Lower leg link of a walking robot, right side.

- Datum: knee axis, running sideways. x outboard, y rearward, z up.
- Knee servo: sits in a holder whose flat front is at y −18.5, with 2.2 mm holes at x ±11, z 3 and −19.
- Knee cover: fixed in front by two screws at x −0.5, z 4 and −13, driven from behind.
- Ankle axis: y 0, z −80. Inboard a fitted servo horn, face at x −25.2, with eight M2 threads on a 16 mm circle and a 10 mm hub that stands 2 mm proud; outboard a bush with an 8 mm seat, link's inner face at x 24.2, ±0.4.
- The thigh's cheeks turn on the knee in these same two planes. They are 20 mm wide with ends up to 10.7 mm in radius, and swing from straight up through 130° to the rear.
- Leads run down the outboard side and need holding near z −43.
- Peak ankle torque: 2.8 N·m, all at the horn.
- Output: 100 a year. Dry rooms.

Thigh and shank share the same planes, so the shank can't have cheeks beside the knee. I put a web in front of the knee servo and let the cheeks begin lower down. Their upper edge falls along the front to z −32 and crosses to the rear at about −39, which leaves the thigh its 130°.

The piece is laser-cut 5052 sheet, 1.52 mm thick, with two 40 mm folds. Above the folds the web goes on as a flat tongue to z 12 and carries the upper holder screws. Four press-in nuts hold the servo's holder, and two plain holes pass the cover's screws.

At the ankle the inboard cheek ends in a half ring, open downward, that slides onto the fitted horn. It takes all the torque: at about 19 mm wide, 2800 / (1.52 × 19² / 6) = 31 MPa. The outboard cheek has the bush's eye and two slots for a cable tie.

CAD program (build123d, mm):

```python
"""Right shank. The left one is drawn with x outboard and then mirrored, so in the result outboard is -x."""

from build123d import *

SHANK = 80
T = 1.52  # bracket sheet
R = T  # inside bend radius
M2_CLEAR = 2.2
NUT_HOLE = 3
SERVO_H = 38
LUG_H = 1.2
HALF = SERVO_H / 2 + LUG_H
EAR = 2.7  # metal round a screw's centre
HORN_UP = 5
HORN_R = 10.5
HORN_PCR = 8
IDLER_UP = 4
HORN_FACE, IDLER_FACE = HALF + HORN_UP, HALF + IDLER_UP
LINK_MID = (IDLER_FACE - HORN_FACE) / 2
IDLER_EYE = 8
BUSH_SEAT = 8
LINK_HALF = 10  # half width of the inboard cheek at the ankle
SHIN_Y, SHIN_TOP, SHIN_FOLD, SHIN_LOW = -18.5, 12, -6, -46
SHANK_TIE = (-5, -43)
KNEE_SCREWS = [(x, z) for x in (-11, 11) for z in (3, -19)]
KNEE_COVER_SCREWS = [4, -13]
TIE_SLOT, TIE_BAR = (2, 4), 4


def outline(*corners, mode=Mode.ADD):
    """A closed outline in the open sketch; a third number rounds its corner."""
    with BuildSketch() as figure:
        Polygon(*[c[:2] for c in corners], align=None)
        for c in corners:
            if len(c) > 2:
                fillet(figure.vertices().sort_by_distance((c[0], c[1], 0))[0], c[2])
    add(figure.sketch, mode=mode)


def holes(centres, diameter):
    with Locations(*centres):
        Circle(diameter / 2, mode=Mode.SUBTRACT)


def bend(start, end, first, second, t=T):
    """A right-angle bend, inside radius t, on the inside corner from start to end; its legs run toward first and second."""
    start, end, first, second = map(Vector, (start, end, first, second))
    with BuildSketch(Plane(start + (first + second) * t, x_dir=-first, z_dir=first.cross(second))) as quarter:
        Circle(2 * t)
        Circle(t, mode=Mode.SUBTRACT)
        Rectangle(3 * t, 3 * t, align=Align.MIN, mode=Mode.INTERSECT)
    extrude(quarter.sketch, amount=(end - start).length, dir=(end - start).normalized())


def horn_eye(centre, opening):
    """The half ring with five screw holes that slides onto a horn's hub."""
    with Locations(Pos(*centre) * Rot(Z=opening)):
        Circle(HORN_PCR - 1, mode=Mode.SUBTRACT)
        Rectangle(2 * HORN_R, 2 * HORN_PCR, align=(Align.MIN, Align.CENTER), mode=Mode.SUBTRACT)
        SlotArc(Edge.make_circle(HORN_PCR, start_angle=90, end_angle=270), 2 * EAR)
        with PolarLocations(HORN_PCR, 5, 90, 180, endpoint=True):
            Circle(M2_CLEAR / 2, mode=Mode.SUBTRACT)


def idler_eye(centre):
    with Locations(centre):
        Circle(IDLER_EYE)
        Circle(BUSH_SEAT / 2, mode=Mode.SUBTRACT)


def tie_bridge(centre):
    """Two slots for a cable tie."""
    with Locations(centre), GridLocations(TIE_BAR + TIE_SLOT[0], 0, 2, 1):
        SlotOverall(TIE_SLOT[1], TIE_SLOT[0], rotation=90, mode=Mode.SUBTRACT)


def make_left_shank():
    root, x0, x1 = SHIN_Y + R, R - HORN_FACE, IDLER_FACE - R
    upper = [(root, SHIN_LOW), (root, SHIN_FOLD), (-12, SHIN_FOLD - 4, 2), (-10.5, -32, 4), (7, -39, 6)]
    with BuildPart() as shank:
        with BuildSketch(Plane.YZ.offset(-HORN_FACE)):
            outline(*upper, (LINK_HALF, -SHANK), (-LINK_HALF, -SHANK), (-11, SHIN_LOW - 9, 10))
            horn_eye((0, -SHANK), 270)
        extrude(amount=-T)
        with BuildSketch(Plane.YZ.offset(IDLER_FACE)):
            outline(*upper, (IDLER_EYE - 0.5, -SHANK), (0.5 - IDLER_EYE, -SHANK), (-11, SHIN_LOW - 9, 10))
            idler_eye((0, -SHANK))
            tie_bridge(SHANK_TIE)
        extrude(amount=T)
        with BuildSketch(Plane.XZ.offset(-SHIN_Y)):
            outline((x0, SHIN_LOW), (x1, SHIN_LOW), (x1, SHIN_FOLD), (x1 - 2, SHIN_FOLD + 2), (x1 - 2, SHIN_TOP, 3),
                    (x0 + 2, SHIN_TOP, 3), (x0 + 2, SHIN_FOLD + 2), (x0, SHIN_FOLD))
            holes(KNEE_SCREWS, NUT_HOLE)
            holes([(LINK_MID, z) for z in KNEE_COVER_SCREWS], M2_CLEAR)
        extrude(amount=T)
        for x, inward in ((-HORN_FACE, 1), (IDLER_FACE, -1)):
            bend((x, SHIN_Y, SHIN_FOLD), (x, SHIN_Y, SHIN_LOW), (inward, 0, 0), (0, 1, 0))
    return shank.part


piece = make_left_shank()

with BuildPart() as mirrored:
    add(mirror(piece, Plane.YZ, mode=Mode.PRIVATE))

result = mirrored.part
```
